Design the front half of the drone's tilting camera housing. It holds the camera module and takes the drive.

Everything is measured from the tilt axis at the housing's middle.
- Back half: meets yours in the upright plane through the axis. Its 1.4 mm screws come from behind, 9.2 either side and 5.2 down.
- Module: holder 8.5 mm square and 4.5 deep; barrel 6.1 mm across and 6.1 long.
- Fork: cheeks 26.8 mm apart, with 5.2 mm bores.
- Right side: a crank with a 2.54 mm square socket, 4.3 long, starts 14.5 out. It brings up to 20 N mm.
- Left side: a spring coil, 5.7 mm inside, sits 14.7 to 16.8 out. Its 0.3 mm wire crosses the axis upright, in the joint plane.

The axis is 12.7 above the floor. The housing turns 90° nose down and must stay 1.5 clear. 100,000 a year.

The floor sets the shape. I keep the housing to 8.6 mm below the axis and 8.3 mm ahead of it, and bevel the front edges by 1.5 mm. The lowest corner then swings at a radius of 10.8 mm and clears the floor by 1.9 mm.

It is moulded in ABS with 1 mm walls. Parting through the axis splits the left trunnion, the collars and the slotted spring post in half, so nothing is undercut. The right trunnion and its square drive stub are whole and belong to this half alone. A stub in two halves could shear along the joint. Its weak section is the root: from a split trunnion, only half of the 2.6 mm square grows on this half. There 20 N mm gives 20 / (0.246 x 2.6 x 1.3²) = 18.5 MPa, which leaves ABS little to spare: it yields in shear at about 24 MPa, and the sharp corner there uses up the rest. So the right trunnion is a whole 5 mm round from 13.4 to 14.5 mm out. The whole square grows from it, and its root carries 20 / (0.208 x 2.6³) = 5.5 MPa, which leaves room for the sharp corner. The round in turn joins this half's collar by its front half, which carries 20 / (0.35 x 2.5³) = 3.7 MPa. I ask the back half's designer to leave off the half trunnion on that side and end at the collar, 13.3 mm out; that leaves 0.1 mm between it and the round.

A tube with a 6.35 mm bore takes the barrel. The holder seats on the tube's end, 2 mm ahead of the axis, where it can be glued level; the lens ends 0.2 mm behind the housing's front. Two ribs guide the holder's sides. Bosses in the lower corners take the screws.

The model, in FreeCAD:

```python
"""Camera front."""

import math

import FreeCAD as App
import Part
from FreeCAD import Vector

WALL = 1.0
THIN = 0.9
DRAFT, RIB_DRAFT = 2, 0.75
GAP = 0.1
LEAD_IN = 0.3
PILOT = 1.1
BOSS = 3.1
SLOT_X = 13.4
CRANK_X = 14.5
TRUNNION = 5
TRUNNION_COLLAR = 7
SQUARE = 2.6
SPRING_X = -14.9
SPRING_POST = (4.4, -17.6, 0.5)
CAMERA_X, CAMERA_HALF, CAMERA_EDGE, CAMERA_FRONT, CAMERA_BACK = 13.1, 8.6, 3, 8.3, 12
CAMERA_BEVEL = 1.5  # of the front edges, which clear the floor by 1.9 as it tilts
CAMERA_SCREWS = [(-9.2, -5.2), (9.2, -5.2)]
CAMERA_LENS, CAMERA_BLOCK, CAMERA_SEAT = 6.2, (8.5, 4.5), 2  # barrel with 0.1 of play, holder, and where the holder lies before the axis

# Frames for profiles drawn in XY: heights run along -y, or along +x
ALONG_Y = App.Placement(Vector(), App.Rotation(Vector(1, 0, 0), 90))
ALONG_X = App.Placement(Vector(), App.Rotation(Vector(0, -1, 0), Vector(0, 0, -1), Vector(1, 0, 0), "ZXY"))


def slope(degrees):
    return math.tan(math.radians(degrees))


def both(half):
    """The corners of a symmetric outline from those of its right half."""
    return [*half, *((-c[0], *c[1:]) for c in reversed(half) if c[0])]


def rect(x0, x1, y0, y1, r=0):
    return [(x0, y0, r), (x1, y0, r), (x1, y1, r), (x0, y1, r)]


def centred(x, y, long, wide):
    return rect(x - long / 2, x + long / 2, y - wide / 2, y + wide / 2)


def outline(corners, z=0, inset=0):
    """A wire through corners (x, y, radius), moved in by inset, at height z."""
    if sum(a[0] * b[1] - b[0] * a[1] for a, b in zip(corners, [*corners[1:], corners[0]])) < 0:
        corners = corners[::-1]
    points, bends = [Vector(c[0], c[1], z) for c in corners], []
    for k, corner in enumerate(corners):
        a = (points[k] - points[k - 1]).normalize()
        b = (points[(k + 1) % len(points)] - points[k]).normalize()
        turn = math.atan2(a.cross(b).z, a.dot(b))
        tip = points[k] + Vector(-a.y - b.y, a.x + b.x, 0) * (inset / (1 + a.dot(b)))
        radius = max(corner[2] - inset * math.copysign(1, turn), 0.25) if corner[2] else 0
        reach = radius * math.tan(abs(turn) / 2)
        middle = tip + (b - a).normalize() * (radius / math.cos(turn / 2) - radius)
        bends.append((tip - a * reach, middle, tip + b * reach))
    edges = []
    for (start, middle, end), following in zip(bends, [*bends[1:], bends[0]]):
        if (end - start).Length > 1e-6:
            edges.append(Part.Arc(start, middle, end).toShape())
        if (following[0] - end).Length > 1e-6:
            edges.append(Part.LineSegment(end, following[0]).toShape())
    return Part.Wire(edges)


def stack(corners, levels, plane):
    """One outline lofted through levels (z, inset)."""
    solid = Part.makeLoft([outline(corners, z, inset) for z, inset in levels], True, True)
    solid.Placement = plane
    return solid


def drafted(corners, z0, z1, inset=0, draft=DRAFT, plane=ALONG_Y):
    """An outline at z0, extruded to z1 and narrowing by the draft (widening, if that is negative)."""
    return stack(corners, [(z0, inset), (z1, inset + abs(z1 - z0) * slope(draft))], plane)


def peg(x, y, d, z0, z1, draft=RIB_DRAFT, plane=ALONG_Y):
    """A round boss or cored hole, d across at z0 and narrowing to z1 by the draft."""
    height, base = abs(z1 - z0), Vector(x, y, min(z0, z1))
    if draft:
        radii = (d / 2, d / 2 - height * slope(draft))
        solid = Part.makeCone(*(radii if z1 > z0 else radii[::-1]), height, base)
    else:
        solid = Part.makeCylinder(d / 2, height, base)
    solid.Placement = plane
    return solid


def pilots(places, mouth, floor, d=PILOT):
    """Cored pilot holes with a lead-in."""
    holes = []
    for x, z in places:
        holes.append(peg(x, z, d, mouth, floor, 0))
        holes.append(peg(x, z, d + 2 * LEAD_IN, mouth, mouth + math.copysign(LEAD_IN + 0.05, floor - mouth), 45))
    return holes


def camera_plan():
    x, z, e = CAMERA_X, CAMERA_HALF, CAMERA_EDGE
    return both([(x - e, -z, 1.5), (x, e - z, 1.5), (x, z - e, 1.5), (x - e, z, 1.5)])


def camera_body(wall=0):
    """The front half of the camera's housing; with wall, the room inside."""
    deep, edge = CAMERA_FRONT - 0.5 * wall, CAMERA_BEVEL
    lean = (deep - edge) * slope(DRAFT)
    return stack(camera_plan(), [(wall, wall), (-(deep - edge - 0.45 * wall), wall + lean), (-(deep - wall), lean + edge + 0.45 * wall)], ALONG_Y)


def post_slot():
    """For the spring's inner leg, in the camera's seam."""
    post, end, wide = SPRING_POST
    return Part.makeBox(SPRING_X + wide / 2 - (end - 1), wide, 2 * post, Vector(end - 1, -wide / 2, -post))


def camera_half():
    """With half of the left trunnion, and of the spring's slotted post."""
    post, end, _ = SPRING_POST
    axle = peg(0, 0, TRUNNION_COLLAR, GAP - SLOT_X, SLOT_X - GAP, 0, ALONG_X).fuse([
        peg(0, 0, TRUNNION, -CRANK_X, CRANK_X, 0, ALONG_X),
        peg(0, 0, post, 0, end + LEAD_IN, 0, ALONG_X),
        peg(0, 0, post, end + LEAD_IN, end, 45, ALONG_X),
    ]).removeSplitter()
    # the right trunnion is whole, so that all of the square grows from it
    below = Part.makeBox(20 + SLOT_X, 10, 20, Vector(-20, -10, -10))
    axle = axle.cut(below).cut(post_slot())
    return camera_body().fuse(axle).removeSplitter().cut(camera_body(WALL))


def camera_bosses(d):
    """The screws' bosses, run into the lower corners."""
    bosses = []
    for x, z in CAMERA_SCREWS:
        boss = drafted(rect(x - math.copysign(d / 2, x), 2 * x, 2 * z, z + d / 2, d / 2 - GAP), 0, -CAMERA_BACK, draft=-RIB_DRAFT)
        bosses.append(boss.common(camera_body(WALL / 2)))
    return bosses


face = -CAMERA_FRONT
front = camera_half()
square = stack(centred(0, 0, SQUARE, SQUARE), [(CRANK_X, 0), (CRANK_X + 4, 0), (CRANK_X + 4 + LEAD_IN, LEAD_IN)], ALONG_X)  # the crank is pressed onto it
front = front.fuse(square).removeSplitter()
front = front.cut(drafted(camera_plan(), face, face + 0.4, CAMERA_BEVEL + 1.3, 20))  # sunk face
front = front.fuse([
    peg(0, 0, CAMERA_LENS + 3.4, face + 0.6, face, 20),
    peg(0, 0, CAMERA_LENS + 2.2, -CAMERA_SEAT, face + 1.2, -RIB_DRAFT),
]).removeSplitter()
front = front.cut(peg(0, 0, CAMERA_LENS + 0.15, -CAMERA_SEAT, face - 1, 0.55))
ribs = []
for side in (-1, 1):
    x = side * (CAMERA_BLOCK[0] / 2 + 0.2 + 1.4)
    ribs.append(drafted(centred(x, 2.8, 2.8, THIN + GAP), 0, face + 1.2, draft=-RIB_DRAFT))
front = front.fuse(ribs + camera_bosses(BOSS)).removeSplitter()
front = front.cut(pilots(CAMERA_SCREWS, 0, -4.5))

result = front.removeSplitter()
Part.show(result)
```
